This housing holds a robot's first joint and carries the second on its side. Datum: joint axis, front face z = 0, x toward the side.

From the front comes a drive cartridge of 190 mm diameter. It seats at z = 72 with eighteen M6 screws on a 178 mm circle, reaching 11 mm past the seat, and a 4 mm pin beside them. Its 148 mm motor passes on behind; a 142 mm circuit board sits at z = 179 and must be reachable for service. A fixed ring of 204 mm diameter faces the front, 1 mm off. A shaft seal of 180 x 190 x 5 mm, pressed into the front of the cartridge's bore from z = 2.5, keeps out what enters by that gap.

At the side, axis z = 112, the next joint's 190 mm spigot enters 19 mm deep from a face at x = 122. Sixteen radial M6 screws hold it, 10 mm in, and a 4 mm pin stands 4 mm out of it toward +y, 3 mm in. Cables pass from there to the board.

Both joints give 1070 N·m at the peak. A cap closes the rear on a sponge gasket; its screws go into pillars over the board, not into the housing. IP54, 120 a year.

Two crossing barrels with a cable way between them make a hollow T. I sand cast it in A356 round one core, with 5.5 mm walls, and machine only the bores, seats and rim. Stress is no issue: 1070 N·m twists the side barrel to under 4 MPa.

The front is 204 mm round to match the fixed ring. Behind it the barrel swells to 210 x 205 with two flats, which gives the cables room past the motor. The cartridge seat is a ring down to a 162 mm throat and 19 mm thick, so the 15 mm deep tapping holes stay blind.

The side socket has countersunk screw holes, and a ledge behind it for the spigot's O-ring.

The rear rim slopes. Toward the side barrel, whose top is at z = 214, it stands at 222. Opposite it drops to 172, below the board, so a fitter reaches the terminals from the side. A notch at the side mouth clocks the spigot, and a shallow one at the front marks the joint's zero.

The part in FreeCAD (millimetres):

```python
"""Base housing."""

import math
import FreeCAD as App
import Part
from FreeCAD import Vector

PITCH = {3: 0.5, 4: 0.7, 5: 0.8, 6: 1.0, 8: 1.25, 10: 1.5, 12: 1.75, 16: 2.0}
CLEARANCE = {3: 3.4, 4: 4.5, 5: 5.5, 6: 6.6, 8: 9.0, 10: 11.0, 12: 13.5}
SINK_RATIO = 2.24  # ISO 10642 head over thread
SINK_BELOW = 0.5  # countersunk heads lie this far under the skin
LEAD = 0.5  # lead-in chamfer
EDGE_BREAK = 0.3  # cut edges that a hand can meet are dressed before they are bent, welded or coated
DRILL_POINT = 0.3  # of the diameter, at 118 degrees
SEAM = 1  # gap between a housing and the port that turns against it
PILOT = 3
LEDGE_THICK = 4  # a socket's floor, on which the spigot's O-ring seals
KEY_NOTCH, ZERO_NOTCH = (4.05, 6), 2  # the pin's notch; a gauge laid in it and in the housing's shallow notch sets the joint's zero
CARRIER_PIN = (4, 16)
CARRIER_PIN_OUT = 4
PIN_PLAY = 0.1
NECK_START, BARREL_BLEND = 24, 32  # the barrel swells from here; radius between its flats and its rounds

# The joint module, size 45
barrel = 204  # housing diameter at the seam
wall = 5.5
reducer = 190  # outside of the crossed roller bearing, and the spigot of the output flange
spline_end = 30
seat = 72  # the housing's shoulder
throat = 162
throat_end = 91
ring_screw = (6, 50, 178, 18)  # thread, length, bolt circle, count
seam_screw = (6, 14, 16)  # thread, length, count
spigot = 20  # how far the output flange stands out
seam_z = -(spigot + 2 * SEAM) / 2

# The socket: a bore that takes a spigot, held by a ring of radial countersunk screws
outside = barrel
bore = reducer
depth = spigot - SEAM
screw_in = -seam_z - SEAM  # from the mouth
ledge = bore - 8

# The T-shaped housing: z along the joint's axis, x along the side port
port_z = 112
port_length = 122
long = 210  # the section under the cap is a circle of this size with two flats
wide = barrel + 1
swell_end = 90
parting = ((-70, 172), (60, 222))  # (x, z) where the cap's rim leaves its low level, and where it reaches its high one
face = 262  # the cap's outer face
ledge_back = port_length - depth - LEDGE_THICK

Z = Vector(0, 0, 1)
PORT_TURN = App.Rotation(Vector(1, 1, 1), 120)  # z to x, x to y, y to z
PORT_AXIS = App.Placement(Vector(0, 0, port_z), PORT_TURN)
PORT_MOUTH = App.Placement(Vector(port_length, 0, port_z), PORT_TURN)


def turned(points):
    """A turned shape, from its corners (radius, z)."""
    corners = [Vector(r, 0, z) for r, z in points]
    return Part.Face(Part.makePolygon(corners + corners[:1])).revolve(Vector(), Z, 360)


def placed(shape, place):
    return shape.transformed(place.toMatrix())


def barrel_section(inset=0.0, z=0.0):
    """A circle with two flats and blended corners."""
    r, flat, blend = long / 2 - inset, wide / 2 - inset, BARREL_BLEND - inset
    y = flat - blend
    x = math.sqrt((r - blend) ** 2 - y ** 2)
    turn = math.atan2(y, x)

    def arc(cx, cy, radius, start, end):
        return Part.ArcOfCircle(Part.Circle(Vector(cx, cy, z), Z, radius), start, end).toShape()

    return Part.Face(Part.Wire([
        arc(0, 0, r, -turn, turn),
        arc(x, y, blend, turn, math.pi / 2),
        Part.LineSegment(Vector(x, flat, z), Vector(-x, flat, z)).toShape(),
        arc(-x, y, blend, math.pi / 2, math.pi - turn),
        arc(0, 0, r, math.pi - turn, math.pi + turn),
        arc(-x, -y, blend, math.pi + turn, 1.5 * math.pi),
        Part.LineSegment(Vector(-x, -flat, z), Vector(x, -flat, z)).toShape(),
        arc(x, -y, blend, 1.5 * math.pi, 2 * math.pi - turn),
    ]))


def swell_section():
    """The barrel seen from the side: round at the seam, swelling to its long size."""
    r0, r1, top = barrel / 2, long / 2 + 0.5, face + 60
    outline = Part.makePolygon([Vector(r1, 0, swell_end), Vector(r1, 0, top), Vector(0, 0, top),
                                Vector(0, 0, 0), Vector(r0, 0, 0), Vector(r0, 0, NECK_START)])
    swell = Part.BSplineCurve()
    swell.interpolate(Points=[Vector(r0, 0, NECK_START), Vector(r1, 0, swell_end)], InitialTangent=Z, FinalTangent=Z)
    return Part.Face(Part.Wire(outline.Edges + [swell.toShape()]))


def above_parting():
    """All that lies on the cap's side of the rim."""
    (x0, z0), (x1, z1) = parting
    points = [(-long, z0), (x0, z0), (x1, z1), (long, z1), (long, face + 80), (-long, face + 80), (-long, z0)]
    return Part.Face(Part.makePolygon([Vector(x, -long, z) for x, z in points])).extrude(Vector(0, 2 * long, 0))


def on_rim(edge):
    """Whether an edge runs round the outside of the parting face; the creases across it do not count."""
    (x0, z0), (x1, z1) = parting
    for p in [edge.CenterOfMass] + [v.Point for v in edge.Vertexes]:
        level = z0 + (z1 - z0) * min(max((p.x - x0) / (x1 - x0), 0), 1)
        if abs(p.z - level) > 0.01:
            return False
    return edge.BoundBox.XLength > 0.1


def housing_skin():
    body = barrel_section().extrude(Vector(0, 0, face))
    body = body.common(swell_section().revolve(Vector(), Z, 360))
    r = outside / 2
    port = turned([(0, 0), (r - 1.5, 0), (r, port_length - depth - 2), (r, port_length), (0, port_length)])
    return body.fuse(placed(port, PORT_AXIS)).removeSplitter()


def housing_room():
    """The cored room: reducer bore, throat, motor room, and the port, which opens behind the throat."""
    # a ledge behind the spigot, then an even wall
    r = outside / 2 - wall
    port = placed(turned([(0, 20), (r - 1.5, 20), (r - 0.5, ledge_back - 10), (ledge / 2, ledge_back),
                          (ledge / 2, port_length + 1), (0, port_length + 1)]), PORT_AXIS)
    width = barrel * 0.55
    keep = Part.makeCylinder(barrel / 2 - 0.5, throat_end + 10, Vector(0, 0, -10))
    keep = keep.fuse(Part.makeBox(width, 2 * long, throat_end + 10, Vector(-width / 2, -long, -10))).removeSplitter()
    port = port.cut(keep)
    motor = barrel_section(wall, throat_end).extrude(Vector(0, 0, face - throat_end))
    front = turned([(0, -1), (bore / 2, -1), (bore / 2, seat), (throat / 2, seat), (throat / 2, throat_end - 3),
                    (throat / 2 + 4, throat_end + 1), (0, throat_end + 1)])
    return motor.fuse(front).fuse(port).removeSplitter()


def circle_of(count, diameter, z, start=0.0):
    """Points on a bolt circle."""
    angles = [math.radians(start + 360 * k / count) for k in range(count)]
    return [Vector(diameter / 2 * math.cos(a), diameter / 2 * math.sin(a), z) for a in angles]


shell = housing_skin().cut(above_parting()).removeSplitter()
shell = shell.makeFillet(EDGE_BREAK, [e for e in shell.Edges if on_rim(e)])  # the milled rim is filed before it is painted
shell = shell.cut(housing_room())
shell = shell.cut(Part.makeCone(reducer / 2 + 1, reducer / 2 - 1, 2))  # lead-in for the seal

# The bore of the port's socket with its lead-in
socket = turned([(0, 1), (bore / 2 + 1 + LEAD, 1), (bore / 2, -LEAD), (bore / 2, -depth), (0, -depth)])
shell = shell.cut(placed(socket, PORT_MOUTH))

# Full drill diameter and full thread for the ring screws
thread, length, ring_circle, count = ring_screw
engaged = length - (seat - spline_end - PILOT)
places = circle_of(count, ring_circle, seat, 15)
shell = shell.cut([Part.makeCylinder((thread - PITCH[thread]) / 2, engaged + 4 * PITCH[thread], p) for p in places])
shell = shell.cut([Part.makeCylinder(thread / 2, engaged + 2 * PITCH[thread], p) for p in places])

# The carrier pin, midway between two ring screws
pin_d, pin_depth = CARRIER_PIN[0] + PIN_PLAY, CARRIER_PIN_OUT + 1
pin = circle_of(1, ring_circle, seat, 15 + 180 / count)[0]
pin_hole = Part.makeCylinder(pin_d / 2, pin_depth, pin)
pin_hole = pin_hole.fuse(Part.makeCone(pin_d / 2, 0, DRILL_POINT * pin_d, pin + Vector(0, 0, pin_depth)))
shell = shell.cut(pin_hole)

# Clearance holes and 90 degree seats through the wall of the socket
thread, length, count = seam_screw
top = SINK_RATIO * thread / 2 + SINK_BELOW + 2
holes, seats = [], []
for p in circle_of(count, outside + 4, -screw_in, 180 / count):
    inward = Vector(-p.x, -p.y, 0)
    holes.append(placed(Part.makeCylinder(CLEARANCE[thread] / 2, (outside - bore) / 2 + 3, p, inward), PORT_MOUTH))
    seats.append(placed(Part.makeCone(top, 1, top - 1, p, inward), PORT_MOUTH))
shell = shell.cut(holes)
shell = shell.cut(seats)

# The key notch in the port's mouth, and the zero notch in the front rim
notch_y, notch_long = bore / 2 - 1, (outside - bore) / 2 + 2
shell = shell.cut(Part.makeBox(2 * KEY_NOTCH[1], notch_long, KEY_NOTCH[0],
                               Vector(port_length - KEY_NOTCH[1], notch_y, port_z - KEY_NOTCH[0] / 2)))
shell = shell.cut(Part.makeBox(KEY_NOTCH[0], notch_long, 2 * ZERO_NOTCH,
                               Vector(-KEY_NOTCH[0] / 2, notch_y, -ZERO_NOTCH)))

result = shell.removeSplitter()
Part.show(result)
```
